A roller chain inside a vehicle's side plate needs an idler that can be reset as the chain wears. Design the stud that carries it. Distances are from the plate's inner face.
- The chain's middle runs at 45.6.
- Bought idler: bore 17, 14 wide, its teeth 8.5 from the face that meets the stud; held by a standard circlip. Its inner ring is 24 across and stands 1 proud of the turning part on both sides
- Plate: 12 thick, with an upright slot 16.3 wide and round ends; the stud shifts about 35 along it
- Chain pull on the idler: up to 0.9 kN upward, with a worn chain at peak torque
- One person must be able to set it from outside the plate, with one spanner; nobody can reach the inside
- A 28 mm clamping washer, 4 thick, for M10 is available
- Need: 400 a year

Since nobody can hold the stud from inside, it has to hold itself. Its foot is a tenon, 24 × 16 and 8 high, that fits the slot and can't turn. One M10 bolt from outside then clamps it. The tenon ends 4 mm short of the plate's outer face, so the washer bears on the plate and not on the stud.

The body is 30 mm in diameter and 37.1 long, which puts the idler's teeth at 45.6. The 0.9 kN on that lever gives 41 N m, about 16 MPa in the body. The shoulder bears on the plate on both sides of the slot.

The end is turned to 17 mm for the idler, with a circlip groove behind its 14 mm width. The M10 thread is blind, 16 deep.

C45 bar is turned in the lathe; only the tenon is milled.

The model, in build123d:

```python
"""Middle tensioner."""

from collections import namedtuple
from build123d import *

TOOTH_W = 7.2
SPROCKET_L = 28
LANE_FACE = 513
FLANGE_TO = 50
SPROCKET_SEAT = 76
WALL_T = 12
SIDE_X = LANE_FACE - FLANGE_TO - WALL_T
ROW_X = [LANE_FACE - SPROCKET_SEAT - depth for depth in (TOOTH_W / 2, SPROCKET_L + TOOTH_W / 2, 2 * SPROCKET_L - TOOTH_W / 2)]  # pair, front and rear chains
IDLER_BORE = 17
IDLER_W = 14
IDLER_ROW = 8.5
TENSIONER_D = 30
TENON = (24, 16)
TENON_H = 8
SHORT_TENSIONER, MIDDLE_TENSIONER = (SIDE_X - x - IDLER_ROW for x in ROW_X[:2])
THREAD_PITCH = {3: 0.5, 4: 0.7, 5: 0.8, 6: 1, 8: 1.25, 10: 1.5, 14: 2}
CLEARANCE = {3: 3.4, 4: 4.5, 5: 5.5, 6: 6.6, 8: 9, 10: 11}
CIRCLIPS = {17: (16.2, 1, 3.8, 2.3), 20: (19, 1.2, 4, 2.6), 25: (23.9, 1.2, 4.4, 3)}  # DIN 471: groove, thickness, lug, back
LEAD_IN = 0.5
UP, DOWN = (0, 0, 1), (0, 0, -1)
CUT = Mode.SUBTRACT


def half_section(points):
    """The closed outline (radius, z) of a round piece."""
    with BuildSketch(Plane.XZ) as section:
        with BuildLine():
            Polyline(*points, close=True)
        make_face()
    return section.sketch


Holes = namedtuple("Holes", "kind d points depth way", defaults=[DOWN])


def drill_depth(holes):
    """A blind thread is drilled three pitches deeper."""
    return holes.depth + 3 * THREAD_PITCH[holes.d]


def hole_shapes(*sets):
    shapes = []
    for holes in sets:
        r, deep = holes.d / 2, holes.depth
        wall = [(r, 0), (r, -deep)]
        if holes.kind == "blind tap":
            core = r - THREAD_PITCH[holes.d] / 2
            wall += [(core, -deep), (core, -drill_depth(holes))]
        elif holes.kind == "sunk":
            head, r = 1.12 * holes.d, CLEARANCE[holes.d] / 2
            wall = [(head, 0), (r, r - head), (r, -deep)]
        elif holes.kind == "bore":
            wall = [(r + LEAD_IN, 0), (r, -LEAD_IN), (r, -deep)]
        with BuildPart(mode=Mode.PRIVATE) as shape:
            revolve(half_section([(0, 0), *wall, (0, wall[-1][1])]), Axis.Z)
        shapes += [Plane(point, z_dir=-Vector(holes.way)) * shape.part for point in holes.points]
    return shapes


def clip_groove(d, z, way):
    """A circlip's groove that starts at the held face z and runs on along way."""
    groove, thick = CIRCLIPS[d][:2]
    return [(d / 2, z), (groove / 2, z), (groove / 2, z + way * (thick + 0.1)), (d / 2, z + way * (thick + 0.1))]


def ring_seat(bore, start, width):
    """The end of a stud, from its tip back to its shoulder at z = start: it holds a ring of this width behind a circlip."""
    held = start + width
    return [(0, held + 3), (bore / 2 - LEAD_IN, held + 3), (bore / 2, held + 3 - LEAD_IN), *clip_groove(bore, held, 1)[::-1], (bore / 2, start)]


def tensioner_profile(length):
    return [*ring_seat(IDLER_BORE, length, IDLER_W), (TENSIONER_D / 2, length), (TENSIONER_D / 2, -TENON_H), (0, -TENON_H)]


def tenon_outline():
    with BuildSketch() as outline:
        SlotOverall(*TENON)
    return outline.sketch


TENSIONER_HOLES = [Holes("blind tap", 10, [(0, 0, -TENON_H)], 16, UP)]
length = MIDDLE_TENSIONER

with BuildPart() as stud:
    revolve(half_section(tensioner_profile(length)), Axis.Z)
    with BuildSketch():
        Circle(TENSIONER_D)
        add(tenon_outline(), mode=CUT)
    extrude(amount=-TENON_H, mode=CUT)
    add(hole_shapes(*TENSIONER_HOLES), mode=CUT)

result = stud.part
```
